With 156 layers in each of 100,000 servo motors a year, 15.6 million of these sheets are needed to build the rotor core, 54.6 mm long, that carries the magnets and passes 3.82 N m to the shaft at up to 5000 rpm. The core is pressed on a knurled shaft seat 16 mm in diameter, and takes ten arc magnets round its outside in each of two rows; each magnet spans 32.5 degrees, has an inner radius of 11.05 mm and is 2.7 mm thick at its edges. The magnets are bonded on and must find their even 36 degree spacing from the core itself, with the rear row turned by 3 degrees.

The core must carry flux, be round to its bore, and place ten magnets without a jig. I stamp it from 0.35 mm M270-35A, with bore and outside cut in one stroke, so that both stay concentric.

The body is 22 mm in diameter, which leaves 0.05 mm for the bond under each magnet. Ten ribs stand between the magnets. The gap there is 3.5 degrees, or 0.68 mm, and a rib is 0.55 mm wide, so each magnet is placed within about 0.1 mm. Ribs rise only 0.5 mm, well below the magnets' 2.7 mm edges, so they short little flux between neighbours.

The bore is 15.94 mm, 0.06 mm tight on the knurl. The ring between bore and outside is 3 mm thick. It carries half a magnet's flux, from 3.1 mm of arc, so the steel works at hardly more than the magnet's own flux density.

The same sheet serves both rows: the rear half of the stack is turned by 3 degrees.

The model, in build123d:

```python
"""Rotor lamination."""

from build123d import *

SHEET = 0.35
CORE_SEAT_D = 16
CORE_FIT = 0.06
CORE_D = 22
POLES = 10
SPACER_W = 0.55
SPACER_H = 0.5


def rotor_outline():
    """A round with a rib between each two magnets."""
    with BuildSketch() as sketch:
        Circle(CORE_D / 2)
        with PolarLocations(CORE_D / 2, POLES, 180 / POLES):
            RectangleRounded(2 * SPACER_H, SPACER_W, 0.2)
    return sketch.sketch


with BuildPart() as sheet:
    extrude(rotor_outline(), SHEET)
    Hole((CORE_SEAT_D - CORE_FIT) / 2)

result = sheet.part
```
